- Closes the hair chamber on the back of a lint brush. The user opens it with one fingertip, at 3 to 15 N, and picks the hair out.
- Datum: x from the head's centre plane, y backward from its seam, z from the middle of the opening; mm.
- The head's back is half an ellipse, 34.5 half width and 27 deep. The door must lie flush with it.
- Opening in the shell: 74.5 long, from an arc of radius 14.75 about the hinge axis to the free edge at x 17.25, with a ledge 1.8 under the skin.
- Trough for a catch, sunk into the ledge at the free edge: from x 11.8 to that edge, floor at y 17.75, z -19.25 to 11.25.
- Hinge sockets: 3.0 across at x -27.5, y 12.5, in pocket faces at z ±29.2, 1.2 deep or more. The pockets leave 1 mm for inward movement.
- The shell's rim can be hooked from below at y 20.55, over 6 mm centred on z 8.
- Swing: at least 90°. Indoor use.
- 200,000 a year, at low cost.

Hinge, catch and panel are one ABS moulding, which saves a pin and a spring.

The panel is 1.8 mm thick, to sit flush on the ledge. Two arms, about 15 mm long and, with their draft, 1.9 mm thick at the root, carry 2.8 mm pegs that stand out 1.2 mm. Sprung inward by 1 mm, an arm is strained by about 1.5 x 1.9 x 1 / 15² = 1.3 percent. Ramps on the pegs lead them in.

The catch is a bar along the free edge, 25 mm long, about 2.4 mm thick with its draft and about 6 mm high. Its barb hooks 0.6 mm under the rim. A push of about 5 N on the tab, 14 mm from the root, frees it. The panel's edge stops the bar after about 1.3 mm.

The tab has a 1.5 mm lip, so the same finger lifts the door. Barb and lip stand side by side, and neither blocks the mould's pull.

The part in FreeCAD (millimetres):

```python
"""Door. x and y are as in the brief; z runs from the end of the brush's handle, so the middle of the opening is at DOOR_Z."""

import FreeCAD as App
import Part
from FreeCAD import Vector
from math import cos, radians, sin, tan

HEAD_HALF, HEAD_FRONT, HEAD_BACK = 34.5, -19.5, 27  # from the head's seam
FRONT_FULLNESS = 2.15  # 2 is an ellipse
RIB_T = 1.2
DRAFT, RIB_DRAFT = 1, 0.6
DOOR_Z = 176
DOOR_L = 74
DOOR_HALF = 17
DOOR_T = 1.8
DOOR_PLAY = 0.25
HINGE_X, HINGE_Y, HINGE_PLAY, PEG_D, PEG_L, PEG_RAMP = -27.5, 12.5, 0.2, 2.8, 1.2, 40
ARM_Z, ARM_L, ARM_T, ARM_R, ARM_LEAN, ARM_END = 29, 15, 1.6, 2.8, 38, -11  # two springy arms carry the pegs
CATCH_Z, CATCH_L, CATCH_T, CATCH_Y, CATCH_FOOT = 162, 25, 2.2, 18, 5  # a springy bar along the free edge: root, sizes, underside
CATCH_GAP = 1.5
BARB = 0.6
BARB_W = 5
BARB_Y = 20.4
BARB_LAND = 0.5
TAB_W, TAB_Y, TAB_LIP, TAB_LAND = 10, 26.4, 1.5, 0.7
BARB_Z = CATCH_Z + CATCH_L - BARB_LAND - BARB_W / 2
ENDS = (-1, 1)


def polygon(points):
    """A closed outline through points in x and y."""
    return Part.makePolygon([Vector(x, y, 0) for x, y in points + points[:1]])


def prism(outline, half, z=DOOR_Z):
    """A prism along the head, reaching half its length each way from z."""
    return Part.Face(outline).translated(Vector(0, 0, z - half)).extrude(Vector(0, 0, 2 * half))


def head(inset):
    """The head's straight part, so far under the skin: two half ovals, widest at the seam."""
    half, front, back = HEAD_HALF - inset, HEAD_FRONT + inset, HEAD_BACK - inset
    points = []
    for angle in range(90, 271, 18):
        c, s = cos(radians(angle)), sin(radians(angle))
        n, depth = (2, back) if s > 0 else (FRONT_FULLNESS, -front)
        r = (abs(c) ** n + abs(s) ** n) ** (-1 / n)
        points.append(Vector(half * r * c, depth * r * s, 0))
    curve = Part.BSplineCurve()
    curve.interpolate(
        Points=points,
        Parameters=[float(i) for i in range(len(points))],
        InitialTangent=Vector(-1, 0, 0),
        FinalTangent=Vector(1, 0, 0),
    )
    left = curve.toShape()
    outline = Part.Wire([left, left.mirror(Vector(0, 0, 0), Vector(1, 0, 0))])
    return prism(outline, DOOR_L)


def on_edge(y, out=0):
    """A point on the door's drafted free edge, or so far outside it."""
    return DOOR_HALF + out + (y - CATCH_Y) * tan(radians(DRAFT)), y


def drafted_slab(y, z, width, draft):
    """A slab across the door, centred on z, that widens from y toward the back."""
    depth = HEAD_BACK + 2
    near, far = width / 2, width / 2 + depth * tan(radians(draft))
    outline = Part.makePolygon([
        Vector(-40, y, z - near),
        Vector(-40, y + depth, z - far),
        Vector(-40, y + depth, z + far),
        Vector(-40, y, z + near),
        Vector(-40, y, z - near),
    ])
    return Part.Face(outline).extrude(Vector(80, 0, 0))


def door_panel(depth):
    """The head's back from an arc about the hinge to the free edge, and from above the skin to a depth under it."""
    top = HEAD_BACK + 2
    panel = prism(polygon([(HINGE_X, HINGE_Y), on_edge(HINGE_Y), on_edge(top), (HINGE_X, top)]), DOOR_L / 2)
    around_hinge = Part.makeCylinder(ARM_L, 2 * DOOR_L, Vector(HINGE_X, HINGE_Y, DOOR_Z - DOOR_L))
    return panel.cut(head(depth)).cut(around_hinge)


def hinge_arms():
    """The door's two arms, up to above the skin."""
    top, lean = HEAD_BACK + 2, radians(ARM_LEAN)
    tip_x, tip_y = HINGE_X + ARM_R * sin(lean), HINGE_Y - ARM_R * cos(lean)
    start, tip = Vector(HINGE_X - ARM_R, HINGE_Y, 0), Vector(tip_x, tip_y, 0)
    arc = Part.Arc(start, Vector(HINGE_X, HINGE_Y - ARM_R, 0), tip).toShape()
    sides = Part.makePolygon([
        tip,
        Vector(ARM_END, tip_y + (ARM_END - tip_x) * tan(lean), 0),
        Vector(ARM_END + DOOR_PLAY, top, 0),
        Vector(HINGE_X - ARM_R, top, 0),
        start,
    ])
    arms = prism(Part.Wire([arc] + sides.Edges), DOOR_L / 2)
    lower, upper = [
        drafted_slab(HINGE_Y - 2 * ARM_R, DOOR_Z + end * (ARM_Z - ARM_T / 2), ARM_T, RIB_DRAFT) for end in ENDS
    ]
    return arms.common(lower.fuse(upper))


def catch_bar():
    """The catch's bar, up to above the skin."""
    inner, top = DOOR_HALF - CATCH_T, HEAD_BACK + 2
    bar = prism(polygon([(inner, HINGE_Y), on_edge(HINGE_Y), on_edge(top), (inner - DOOR_PLAY, top)]), DOOR_L / 2)
    return bar.common(drafted_slab(CATCH_Y, CATCH_Z + (CATCH_L - CATCH_FOOT) / 2, CATCH_L + CATCH_FOOT, DRAFT))


ramp = (  # a ramp leads it in while the door stands open
    Part.makeBox(2 * PEG_D, 2 * PEG_D, PEG_D, Vector(-PEG_D, -PEG_D, 0))
    .rotated(Vector(0, 0, 0), Vector(1, 0, 0), PEG_RAMP)
    .translated(Vector(0, -PEG_D / 2, HINGE_PLAY / 2))
    .rotated(Vector(0, 0, 0), Vector(0, 0, 1), -ARM_LEAN)
)
peg = Part.makeCylinder(PEG_D / 2, 2 * PEG_L, Vector(0, 0, -PEG_L)).cut(ramp)
upper_peg = peg.translated(Vector(HINGE_X, HINGE_Y, DOOR_Z + ARM_Z))
lower_peg = peg.mirror(Vector(0, 0, 0), Vector(0, 0, 1)).translated(Vector(HINGE_X, HINGE_Y, DOOR_Z - ARM_Z))

# a notch frees the catch
notch = Part.makeBox(
    10, 2 * HEAD_BACK, CATCH_L + RIB_T, Vector(DOOR_HALF - CATCH_T - CATCH_GAP, 0, CATCH_Z)
)

# barb
tip = DOOR_PLAY + BARB
barb = prism(
    polygon([on_edge(BARB_Y, -BARB), on_edge(CATCH_Y), on_edge(BARB_Y - BARB_LAND, tip), on_edge(BARB_Y, tip)]),
    BARB_W / 2,
    BARB_Z,
)

# a tab with a lip, so that the finger which frees the barb lifts the door
tab = prism(
    polygon([
        on_edge(BARB_Y, BARB_LAND / 2 - CATCH_T), on_edge(BARB_Y), on_edge(TAB_Y - TAB_LAND - TAB_LIP),
        on_edge(TAB_Y - TAB_LAND, TAB_LIP), on_edge(TAB_Y, TAB_LIP), on_edge(TAB_Y, BARB_LAND - CATCH_T),
    ]),
    TAB_W / 2,
)

door = door_panel(DOOR_T).cut(notch).fuse(hinge_arms()).fuse(catch_bar()).removeSplitter()
door = door.common(head(0))  # all flush with the head's back
door = door.fuse(upper_peg).fuse(lower_peg).fuse(barb).fuse(tab).removeSplitter()

result = door
Part.show(result)
```
